Tail half of a hinged warehouse vehicle, 50,000 a year. Datum: floor below the hinge, mid-width; x back, y right, z up, mm.

- Hinge: z 38, ±3°; 18 mm bushes with 1 mm flanges, in 31.4 mm gaps at y ±111.5, x≥−42, z≤62.
- Stops: lugs below (x≤90, y ±134–157, top 31); straps above springs, underside 76.
- Springs: 24 mm, (112,±140), foot 36.
- Lift pivots: M8, 10 mm dowels, (164,±107.5,52), (216,±107.5,52); 2.7 kN down, 1.6 kN forward a side.
- Castor: M20, (390,60), seat 96; sweeps radius 64.
- Ballast: x 320–441, y −120 to −26, top 76; M8, (340,-100), (410,-95), (368,-52).
- Battery: underside 26; M6, (279,154,46), (329,270,46), (104,298,46).
- Panels: M4, (397,±144,70), (362,±216,70). Sensor: M5, (398,±22,108). Cover: M6, (300,±152,106).
- Cable mounts, 5 mm: (312,-6,96), (228,22,100), (286,60,96), (329,126,90), (186,174,62).
- Motor, 96 square, hangs to z 30 at (222,-247); carried by the lift, it comes about 4 mm nearer the tail's floor when the tail rises.
- Front half: x≤76 within y ±289, x≤153 within ±90.
- Drive wheels: 156 mm, axle at x 0, z 78; y ±291–327.
- Lift shaft: 55 mm, between the pivots at x 190, z 72.
- Covers and panels: lower edge z 66; z 78 at x≤110 and, at the tail's end, within y ±113, sloping down to z 66 at x 145 and y ±125.
- Room: radius 470, y ±335, z≥10.

Many mountings at different heights, and a shelf's load between hinge and castor, call for one ribbed casting. At 50,000 a year a permanent die pays, so it is gravity die-cast A356, then milled, bored and tapped.

The floor is 8 mm thick; the skirt tapers from 6.3 mm at the floor to 3.9 mm at z 78. Common ribs are 4 mm; 8 mm girders run back from the lift pivots. Two arms reach forward to the hinge. Their cheeks are milled to 29 mm, which with two 1 mm flanges leaves 0.4 mm of play in the gap.

The castor stands in a domed well, 7 mm thick at its seat. The sensor's hole at (398,22) is drilled 15.6 mm deep, but the seat lies only 12 mm below its mouth, so it breaks through there. A blind hole won't fit: the screw enters 10 mm, and the tap's run-out and the drill's point take 2.4 mm more. On a flat seat the burr would hold the castor off, so the die leaves a hollow round the hole, 9 mm wide and 1.5 mm deep. The burr, a few tenths high, stays inside it, and 10.5 mm of thread remain. The ballast has a recess open from below, with its screws reached from above.

The spring pockets also act as stops. Their rims end at about z 69, where they meet the straps when the tail has risen 3°. Recesses over the lower lugs stop it at 3° the other way. The battery rests on ribs at z 26, and the floor is sunk below the hanging motor.

The model, in CadQuery:

```python
"""Rear base."""

import math
import cadquery as cq


def tan(angle):
    return math.tan(math.radians(angle))


def polar(radius, angle, about=(0, 0)):
    return about[0] + radius * math.cos(math.radians(angle)), about[1] + radius * math.sin(math.radians(angle))


def swung(x, y, angle):
    return polar(y, angle + 90, polar(x, angle))


SIDES = (-1, 1)  # left, right
THREADS = {3: (2.5, 0.5), 4: (3.3, 0.7), 5: (4.2, 0.8), 6: (5, 1), 8: (6.8, 1.25)}  # ISO coarse: tap drill, pitch
CLEAR = {3: 3.4, 4: 4.5, 5: 5.5, 6: 6.6, 8: 9}  # ISO 273 medium
DRAFT, STOCK, SEAT_STOCK, LEAD_IN = 1.5, 0.5, 1.2, 0.5  # castings: draft, least machining stock on walls and on seats; chamfer of bores
HEIGHT, BODY_R, HALF_W, CORNER_R = 197.7, 465, 330, 45
BELLY, FLOOR, SKIRT_Z, SKIRT_WALL, SKIN_DRAFT = 16, 24, 66, 5, 1
SKIRT_RAMP = (110, 145)
WHEEL_D = 156
WHEEL_Y = 291
ARCH_R = 82
AXLE_Z = WHEEL_D / 2
COVER_SCREWS = [(-332, -51), (-332, 51), (300, -152), (300, 152)]
COVER_SEAT_Z = 186
PILLAR_L = 80
SKIRT_NOTCH, SKIRT_NOTCH_H = (432, 470, 127, 149), 2.5
PANEL_ANGLE = 26
PANEL_TOE = -84
PANEL_TIP = -96
PANEL_FEET = (-45, 35)
PANEL_SCREW_R = 420
PANEL_FOOT_Z = 70
SENSOR_SCREW, SENSOR_Z = (398, 22), 108
SPLIT_X = 76
SPLIT_GAP = 5
TONGUE_X = 153
HINGE_Z = 38
HINGE_TRAVEL = 3
HINGE_BUSH_D = 18
ARM_Y, ARM_W, ARM_TIP, ARM_TOP = 111.5, 29, -36, 56
ARM_STEP_X = 148
ARM_ROOT_TOP = 48
STOP_LUG_X, STOP_LUG_Y, STOP_LUG_TOP = 90, (134, 157), 31
SPRING_AT = (112, 140)
SPRING_Z = 36
SPRING_D = 24
SPRING_BOSS_D = SPRING_D + 13
STRAP_Z = 76
CASTER_AT = (390, 60)
CASTER_SEAT_Z = 96
DOME_TOP = 103
CASTER_HOLE = 20.5
DOME_WEB = (polar(455, 4.6), polar(455, 12.9))  # between a dome and the skirt
BALLAST_OUTLINE, BALLAST_TOP = [(318, -122, 10), (428, -122, 10), (445, -24, 10), (318, -24, 10)], 76
BALLAST_SCREWS, BALLAST_SPRUE, BALLAST_SPRUE_D = [(340, -100), (410, -95), (368, -52)], (396, -62), 30
BAY_SIZE, BAY_AT = (228, 154), (204, 242, 26)
BATTERY_EAR_Z = 46
BATTERY_SCREWS = [(279, 154), (329, 270), (104, 298)]
RIB_T, RIB_Z, FEED_RIB_T, FEED_RIB_Z = 4, 45, 12, 29
GIRDER_T, GIRDER_Z = 8, 54
MOTOR_SQ = 96
ROCKER_X = (-160, 190)
ROCKER_Z = 72
BLOCK_Y = 90.5
BLOCK_L = 34
BLOCK_DROP = 20
BLOCK_SCREW = 26
SLEEVE_D = 10
SLEEVE_SINK = 6
BLOCK_THREAD = 23
BLOCK_GIRDER_Y = BLOCK_Y + BLOCK_L / 2
MODULE = 2.5
GEAR_TEETH = 224
PINION_TEETH = 42
PINION_ANGLE = -48
PINION_AT = polar(MODULE * (GEAR_TEETH + PINION_TEETH) / 2, PINION_ANGLE)
REAR_TIES = {"tail": (312, -6, 96, 0), "panel 1": (228, 22, 100, 0), "panel 2": (286, 60, 96, 60), "panel 3": (329, 126, 90, 70), "battery": (186, 174, 62, 15)}
PANEL_SCREWS = [swung(PANEL_SCREW_R, side * u, side * PANEL_ANGLE) for side in SIDES for u in PANEL_FEET]
SENSOR_SCREWS = [(SENSOR_SCREW[0], side * SENSOR_SCREW[1]) for side in SIDES]
BLOCK_POSTS = [[(x + i * BLOCK_SCREW, side * (BLOCK_Y + BLOCK_L / 2), ROCKER_Z - BLOCK_DROP, 8) for side in SIDES for i in SIDES] for x in ROCKER_X]
END_POSTS = [(x, y, PANEL_FOOT_Z, 4) for x, y in PANEL_SCREWS] + [(x, y, SENSOR_Z, 5) for x, y in SENSOR_SCREWS]
PILLAR_POSTS = [(x, y, COVER_SEAT_Z - PILLAR_L, 6) for x, y in COVER_SCREWS]
REAR_SEATS = BLOCK_POSTS[1]
REAR_POSTS = END_POSTS + PILLAR_POSTS[2:] + [(x, y, BATTERY_EAR_Z, 6) for x, y in BATTERY_SCREWS]
TAP_DEPTH = {3: 7, 4: 12, 5: 14, 6: 14, 8: 19}
XZ = cq.Location(cq.Plane.named("XZ"))
YZ = cq.Location(cq.Plane.named("YZ"))


def outline(*corners):
    """A face through corners (x, y) or (x, y, radius)."""
    face = cq.Face.makeFromWires(cq.Wire.makePolygon([cq.Vector(*corner[:2]) for corner in corners], close=True))
    for corner in corners:
        if len(corner) > 2 and corner[2]:
            point = cq.Vector(*corner[:2])
            face = face.fillet2D(corner[2], [min(face.Vertices(), key=lambda v: (v.Center() - point).Length)])
    return face


def oblong(x0, x1, y0, y1, radius=0):
    return outline((x0, y0, radius), (x1, y0, radius), (x1, y1, radius), (x0, y1, radius))


def slot(a, b, width):
    angle = math.degrees(math.atan2(b[1] - a[1], b[0] - a[0]))
    middle = cq.Workplane("XY", origin=((a[0] + b[0]) / 2, (a[1] + b[1]) / 2, 0))
    return cq.Face.makeFromWires(middle.slot2D(math.dist(a, b) + width, width, angle).val())


def prism(face, z0, z1, lean=0):
    """The face at z0, drawn to z1; its sides lean in by that angle on the way."""
    return cq.Solid.extrudeLinear(face, cq.Vector(0, 0, z1 - z0), lean).translate(cq.Vector(0, 0, z0))


def prism_x(face, x0, x1):
    """The same along x, from a face drawn in y and z."""
    return prism(face, x0, x1).moved(YZ)


def prism_y(face, y0, y1):
    """The same along y, from a face drawn in x and z."""
    return prism(face, -y0, -y1).moved(XZ)


def turned(*profile):
    """A solid of revolution about z through (r, z) or (r, z, radius)."""
    return cq.Solid.revolve(outline(*profile), 360, cq.Vector(0, 0, 0), cq.Vector(0, 1, 0)).moved(XZ)


def about_z(shape, angle):
    return shape.rotate(cq.Vector(0, 0, 0), cq.Vector(0, 0, 1), angle)


def rod(d, z0, z1, at=(0, 0), lean=0):
    end = d / 2 - abs(z1 - z0) * tan(lean)
    return turned((0, z0), (d / 2, z0), (end, z1), (0, z1)).translate(cq.Vector(*at))


def seat(d, z0, z1, at=(0, 0), lead=LEAD_IN):
    """A bore from z0 with a lead-in at its mouth z1."""
    back = math.copysign(lead, z1 - z0)
    return turned((0, z0), (d / 2, z0), (d / 2, z1 - back), (d / 2 + lead, z1), (0, z1)).translate(cq.Vector(*at))


def seat_y(d, y0, y1, at, lead=LEAD_IN):
    """The same along y, at (x, z)."""
    return seat(d, -y0, -y1, at, lead).moved(XZ)


def tapped(x, y, top, d, depth=None):
    """A thread from the top down, with the drilled hole under it."""
    (core, pitch), depth = THREADS[d], depth or TAP_DEPTH[d]
    end = -depth - 2 * pitch
    return turned((0, 0), (d / 2, 0), (d / 2, -depth), (core / 2, -depth), (core / 2, end), (0, end - core / 2 * tan(20))).translate(cq.Vector(x, y, top))


def standing(face, top, foot=FLOOR - 1):
    """A cast wall or boss with that face as its top."""
    return prism(face, top, foot, -DRAFT)


def post(x, y, top, d, foot=FLOOR - 1):
    return rod(2 * d + 1, top, foot, (x, y), -DRAFT)


def rib(a, b, top=RIB_Z, foot=FLOOR - 1):
    return standing(slot(a, b, RIB_T), top, foot)


def girder(a, b, top=GIRDER_Z, thick=GIRDER_T):
    """A thick rib that carries the shelf's load back toward the castor."""
    return standing(slot(a, b, thick), top)


def feed_rib(a, b):
    """A low, wide rib through which a post's root is fed from a riser while it freezes."""
    return standing(slot(a[:2], b[:2], FEED_RIB_T), FEED_RIB_Z)


def root_core(at):
    """Cores out the root of a post that stands far from any riser."""
    return rod(7, BELLY, FLOOR, at[:2], 8)


def both(*shapes):
    """Each shape and its mirror image on the other flank."""
    return [*shapes, *(shape.mirror("XZ") for shape in shapes)]


def plan(inset):
    """Two arcs of one circle between straight flanks."""
    r, y = BODY_R - inset, HALF_W - inset
    x = math.sqrt(r**2 - y**2)
    wire = (
        cq.Workplane("XY")
        .moveTo(-x, -y)
        .lineTo(x, -y)
        .threePointArc((r, 0), (x, y))
        .lineTo(-x, y)
        .threePointArc((-r, 0), (-x, -y))
        .close()
        .val()
    )
    face = cq.Face.makeFromWires(wire)
    return face.fillet2D(CORNER_R - inset, face.Vertices())


def end_wall(inset):
    """All that lies inside the round wall of an end."""
    return about_z(rod(2 * (BODY_R - inset), BELLY, HEIGHT, lean=SKIN_DRAFT), 180)


def below_covers():
    """All under the line on which the covers stand: high by the wheels and between the corner panels."""
    dip = prism_y(outline((SKIRT_RAMP[0], AXLE_Z), (SKIRT_RAMP[1], SKIRT_Z), (520, SKIRT_Z), (520, AXLE_Z)), 0, 420)
    dip = dip.intersect(about_z(prism_x(outline((PANEL_TIP, AXLE_Z), (PANEL_TOE, SKIRT_Z), (420, SKIRT_Z), (420, AXLE_Z)), 0, 700), PANEL_ANGLE))
    return prism(oblong(-500, 500, -400, 400), 0, AXLE_Z).cut(*both(dip)).clean()


def arches():
    return both(rod(2 * ARCH_R, 2 - WHEEL_Y, -HALF_W - 5, (0, AXLE_Z)).moved(XZ))


def caster_well():
    well = turned((0, BELLY), (66, BELLY), (64.7, 50, 10), (52, 72, 10), (51, CASTER_SEAT_Z, 4), (0, CASTER_SEAT_Z))
    return about_z(well, 180).translate(cq.Vector(*CASTER_AT))


def skirt_notches():
    return both(prism(oblong(*SKIRT_NOTCH), BELLY, BELLY + SKIRT_NOTCH_H, 30))


def rear_reach(edge, bay):
    """All behind the split: it steps back between the arms and runs forward at the flanks."""
    x, y = 40, HALF_W - 9
    run, fall = 3 * (edge - x), 3 * 11
    pieces = both(
        prism(oblong(edge, 500, ARM_Y, 350), BELLY, AXLE_Z + 1, DRAFT),
        prism(outline((x, y), (x + run, y - fall), (500, y - fall), (500, 350), (x, 350)), BELLY, AXLE_Z + 1, DRAFT),
    )
    return prism(oblong(bay, 500, -350, 350), BELLY, AXLE_Z + 1, DRAFT).fuse(*pieces).clean()


def tub(reach):
    """Floor, skirt and caster dome of the half toward +x, within that reach."""
    dome = turned((0, FLOOR - 1), (71, FLOOR - 1), (69.8, 52, 12), (57, 74, 6), (56, DOME_TOP, 6), (0, DOME_TOP))
    dome = about_z(dome, 180).translate(cq.Vector(*CASTER_AT))
    room = cq.Workplane(obj=prism(plan(SKIRT_WALL), AXLE_Z + 1, FLOOR, DRAFT)).edges("<Z").fillet(3).val()
    half = prism(plan(0), BELLY, AXLE_Z + 1, SKIN_DRAFT).cut(room).clean()
    half = half.intersect(below_covers()).clean()
    half = half.intersect(reach).clean()
    half = half.fuse(dome.intersect(end_wall(2))).clean()
    half = half.fuse(standing(slot(*DOME_WEB, 14), 62).intersect(end_wall(2.5))).clean()
    return half.fuse(*both(rib(polar(BODY_R - 18, 41), polar(BODY_R - 7.5, 41), SKIRT_Z + 8))).clean()  # the cover drops over these


def tie_hole(x, y, top):
    return turned((0, 0), (2.5, 0), (2.5, -8), (0, -8 - 2.5 * tan(20))).translate(cq.Vector(x, y, top))


def seat_holes(posts, dowelled):
    """Deep threads, and the seats of the hollow dowels."""
    return [tapped(*at, BLOCK_THREAD) for at in posts] + [rod(SLEEVE_D, top - SLEEVE_SINK, top, (x, y)) for x, y, top, _ in dowelled]


def lug_roof():
    """Height at which the rear base meets the stop lugs when the tail has dropped."""
    return HINGE_Z + swung(STOP_LUG_X, STOP_LUG_TOP - HINGE_Z, HINGE_TRAVEL)[1]


def pocket_rim():
    """Height at which the spring pockets meet the straps' ends when the tail has risen."""
    return HINGE_Z + (STRAP_Z - HINGE_Z) / math.cos(math.radians(HINGE_TRAVEL)) - (SPRING_AT[0] + SPRING_BOSS_D / 2) * tan(HINGE_TRAVEL)


def ballast_outline(grow=0):
    face = outline(*BALLAST_OUTLINE)
    return cq.Face.makeFromWires(face.outerWire().offset2D(grow)[0]) if grow else face


def rear_hollows():
    """What is cored from below: caster well with room for the burr of the sensor's hole, ballast recess with room for its sprue mark, the recesses over the stop lugs and the notches of the skirt."""
    return [caster_well(), rod(9, CASTER_SEAT_Z, CASTER_SEAT_Z + 1.5, SENSOR_SCREW, 20), *skirt_notches(), root_core(REAR_TIES["battery"]), prism(ballast_outline(), BELLY, BALLAST_TOP, DRAFT), rod(BALLAST_SPRUE_D + 6, BALLAST_TOP, BALLAST_TOP + 0.8, BALLAST_SPRUE, 20),
            *both(prism(oblong(SPLIT_X, STOP_LUG_X + 4, STOP_LUG_Y[0] - 3, STOP_LUG_Y[1] + 3, 4), BELLY, lug_roof(), 3), prism(oblong(SPLIT_X + 6, 126, *STOP_LUG_Y, 4), BELLY, SPRING_Z - 7, 3))]


def rear_casting():
    edge, bay = SPLIT_X + SPLIT_GAP, TONGUE_X + SPLIT_GAP
    inner, outer = ARM_Y - ARM_W / 2 - STOCK, ARM_Y + ARM_W / 2 + STOCK
    (length, width), (x, y, z), cross = BAY_SIZE, BAY_AT, ROCKER_X[1] + BLOCK_SCREW
    base = tub(rear_reach(edge, bay))
    base = base.fuse(*both(standing(oblong(ARM_TIP + 1, ARM_STEP_X, inner, outer, 5), ARM_TOP, BELLY), standing(oblong(ARM_STEP_X - 12, cross + 12, inner + 0.5, outer - 0.5, 5), ARM_ROOT_TOP, BELLY),
                           rib((edge + 3.5, outer), (edge + 3.5, HALF_W - 4), 56),
                           standing(oblong(edge + 1, 130, outer - 2, STOP_LUG_Y[1] + 7, 4), SPRING_Z - 1), standing(oblong(edge + 2, STOP_LUG_X + 12, outer - 3, STOP_LUG_Y[1] + 6.5, 4), lug_roof() + 7),
                           rib((cross + 9, outer - 4), (286, outer), 47), girder((cross + 7, BLOCK_GIRDER_Y), (316, BLOCK_GIRDER_Y), ARM_ROOT_TOP), rib((286, 0), (286, outer), 50), rib((329, 150), (434, 150), 39))).clean()
    base = base.fuse(rib((bay + 4, -100), (bay + 4, 100)), rib((cross, -105), (cross, 105), 36), rib((260, -105), (260, 105), 42),
                     *both(rib((bay + 4, 36), (318, 36), 41), rib((329, 92), (329, 318), 40), rib((329, 235), (396, 235), 38))).clean()
    base = base.fuse(*both(*[rib((x - length / 2, y + v), (x + length / 2, y + v), z) for v in (-width / 2 + 6, -24, 24, width / 2 - 6)], rib((x, y - width / 2 + 6), (x, y + width / 2 - 6), z))).clean()
    base = base.cut(*both(*[prism(oblong(*span, inner + 6, outer - 6, 4), ARM_TOP, FLOOR + 1, DRAFT) for span in ((ARM_TIP + 6, -16), (18, ARM_STEP_X - 14), (ROCKER_X[1] - 15, ROCKER_X[1] + 15))])).clean()
    base = base.fuse(*both(rod(SPRING_BOSS_D, pocket_rim(), FLOOR - 1, SPRING_AT, -DRAFT))).clean()
    base = base.fuse(standing(ballast_outline(3.5), BALLAST_TOP + 5)).clean()
    base = base.fuse(*[post(*at) for at in REAR_POSTS], *[post(x, y, top + SEAT_STOCK, d) for x, y, top, d in REAR_SEATS], *[post(x, y, top, 5) for x, y, top, _ in REAR_TIES.values()]).clean()
    base = base.fuse(feed_rib(REAR_TIES["tail"], REAR_TIES["panel 2"]), feed_rib(REAR_TIES["panel 3"], PILLAR_POSTS[3]), feed_rib(BATTERY_SCREWS[0], PILLAR_POSTS[3])).clean()
    base = base.cut(rod(MOTOR_SQ + 22, FLOOR - 3, z + 1, PINION_AT, -10)).clean()  # the turning motor dips in here when the tail rises
    return base.cut(*rear_hollows(), *arches(), *both(rod(SPRING_D + 1.5, SPRING_Z, STRAP_Z, SPRING_AT, -2.5))).clean()


def arm_cuts():
    """Paths of a 16 mm cutter along both cheeks of the right arm."""
    return [((ARM_TIP - 10, y), (52, y)) for y in (ARM_Y - ARM_W / 2 - 8, ARM_Y + ARM_W / 2 + 8)]


base = rear_casting()
base = base.cut(*[rod(20, top, ARM_TOP + 1, (x, y)) for x, y, top, _ in REAR_SEATS], *both(*[prism(slot(a, b, 16), BELLY - 1, ARM_TOP + 1) for a, b in arm_cuts()])).clean()
base = base.cut(*[tapped(*at) for at in REAR_POSTS], *seat_holes(REAR_SEATS, REAR_SEATS), *[tie_hole(*at[:3]) for at in REAR_TIES.values()]).clean()
base = base.cut(rod(CASTER_HOLE, CASTER_SEAT_Z, DOME_TOP, CASTER_AT), *[rod(CLEAR[8], BALLAST_TOP, BALLAST_TOP + 5, at) for at in BALLAST_SCREWS]).clean()
base = base.cut(*both(*[seat_y(HINGE_BUSH_D, ARM_Y, ARM_Y + way * ARM_W / 2, (0, HINGE_Z)) for way in SIDES])).clean()

result = cq.Workplane(obj=base)
```
